- Corner post at the two ends of a solar cell stringer's welded frame. One design should serve all four corners; 400 a year.
- Heights count from its foot, which stands on a foot plate. The roof sheet lies at 1,898 mm.
- Rails 60 mm square meet two adjacent faces, with axes at 30, 615 and 1,868 mm, flush with the post's outer faces.
- Cables from the roof enter at 1,796 mm, on the face toward the machine's middle lengthwise. They leave at 390 mm, on the face toward its centre line. Both places take a snap bush for a 40 mm hole.
- On two posts a signal tower's 16 mm stem reaches 10 mm down into the top, 10 mm off the axis. Its cable follows.
- Two posts carry a light curtain on the face toward the centre line: 5 mm rivets at 917.5 and 1,517.5 mm, 18 mm off the axis toward the machine's end.
- Load: up to a quarter of 4.1 t, 10 kN.

The post has to carry a corner of the machine and also serve as a cable duct, so it is a square tube, open at the top for the tower's stem and cable. It is sawn from 60 x 60 x 4 mm S235, drilled in a jig, and welded and powder-coated with the frame.

Nothing is screwed into it: bushes snap in and the curtains are riveted. So 4 mm of wall is enough, without the thicker wall that threads would need.

The 40 mm cable entry is drilled in both side faces, and the rivet holes lie 18 mm to either side of the axis. The same piece then fits all four corners. The weakest section is at the two entries, where about 855 - 2 x 40 x 4 = 535 mm² remain. Even the full 10 kN would give only 10000/535 = 19 N/mm² there.

The inner face also has a row of four spare 8 mm holes, on the axis at 890, 1,085, 1,280 and 1,475 mm.

A bare tube couldn't take its cables or a curtain. So besides the spare holes the post has these, each through one wall: 40 mm on the axis, in both side faces at 1,796 mm and in the inner face at 390 mm; and 5 mm in the inner face at 917.5 and 1,517.5 mm, 18 mm to either side of the axis.

CAD program (build123d, mm):

```python
"""End post."""

from build123d import *

X, Y, Z = Vector(1, 0, 0), Vector(0, 1, 0), Vector(0, 0, 1)
CUT = Mode.SUBTRACT
HEIGHT = 2050
SKIRT_Z = 150
ROOF_T = FLOOR_T = 2
FRAME_TOP = HEIGHT - ROOF_T
TUBE = 60
TUBE_WALL = 4
TUBE_R = 8
LARGE_BUSH, ENTRY_Z, EXIT_Z = 40, 1796, 390  # holes of the snap bushes; like all that follow, their heights count from the post's foot
CURTAIN_RIVET, RIVET_X, RIVET_Z = 5, 18, (917.5, 1517.5)
POST_HOLE_D, POST_HOLE_Z = 8, (890, 1085, 1280, 1475)  # spare


def ends(span):
    return tuple(sorted(span)) if isinstance(span, tuple) else (-span / 2, span / 2)


def middle(span):
    return sum(ends(span)) / 2


def extent(span):
    low, high = ends(span)
    return high - low


def across(axis, at):
    """The sketch plane square to an axis; its coordinates are the other two, in the order x, y, z."""
    return {"x": Plane.YZ.offset(at), "y": Plane.XZ.offset(-at), "z": Plane.XY.offset(at)}[axis]


def pull(sketch, span, axis, mode):
    extrude(sketch.sketch, amount=extent(span), dir={"x": X, "y": Y, "z": Z}[axis], mode=mode)


def slab(u, v, span, radius, axis="z", mode=Mode.ADD):
    """A rectangle with round corners, extruded; a slot if the radius is half its width."""
    with BuildSketch(across(axis, ends(span)[0])) as sketch:
        with Locations((middle(u), middle(v))):
            if 2 * radius < round(min(extent(u), extent(v)), 6):
                RectangleRounded(extent(u), extent(v), radius)
            else:
                SlotOverall(max(extent(u), extent(v)), 2 * radius, rotation=90 * (extent(v) > extent(u)))
    pull(sketch, span, axis, mode)


def box_tube(width, height, wall, span, radius):
    slab(width, height, span, radius)
    slab(width - 2 * wall, height - 2 * wall, span, radius - wall, mode=CUT)


def screw_holes(name):
    """Drills, taps and sinks what HOLES lists for a piece. Under each thread the core hole runs two pitches on."""
    patterns = {}
    for hole in HOLES[name]:
        patterns.setdefault((hole.kind, hole.d, hole.depth, hole.pitch), []).append(Plane(hole.at, z_dir=hole.along))
    upright = (Align.CENTER, Align.CENTER, Align.MIN)
    for (kind, d, depth, pitch), mouths in patterns.items():
        with Locations(*mouths):
            if kind == "countersink":
                Cone(d / 2, d / 2 - depth, depth, align=upright, mode=CUT)
            else:
                Cylinder(d / 2, depth, align=upright, mode=CUT)
            if kind == "tap":
                Cylinder((d - pitch) / 2, depth + 2 * pitch, align=upright, mode=CUT)


def frame_tube(length):
    box_tube(TUBE, TUBE, TUBE_WALL, length, TUBE_R)


class Drilling:
    """A hole in the piece's coordinates, from its mouth inward."""

    def __init__(self, kind, at, along, d, depth, pitch=0):
        self.kind, self.at, self.along, self.d, self.depth, self.pitch = kind, at, along, d, depth, pitch


# The inner face, toward the machine's centre line, is at -y. Entries and rivet holes are on both hands, so that one post fits all four corners
HOLES = {"End post": [
    *[Drilling("drill", (s * TUBE / 2, 0, ENTRY_Z), -s * X, LARGE_BUSH, TUBE_WALL) for s in (1, -1)],
    Drilling("drill", (0, -TUBE / 2, EXIT_Z), Y, LARGE_BUSH, TUBE_WALL),
    *[Drilling("drill", (s * RIVET_X, -TUBE / 2, z), Y, CURTAIN_RIVET, TUBE_WALL) for s in (1, -1) for z in RIVET_Z],
    *[Drilling("drill", (0, -TUBE / 2, z), Y, POST_HOLE_D, TUBE_WALL) for z in POST_HOLE_Z],
]}

# Cables from the roof run down inside it
with BuildPart() as piece:
    frame_tube((0, FRAME_TOP - SKIRT_Z))
    screw_holes("End post")

result = piece.part
```
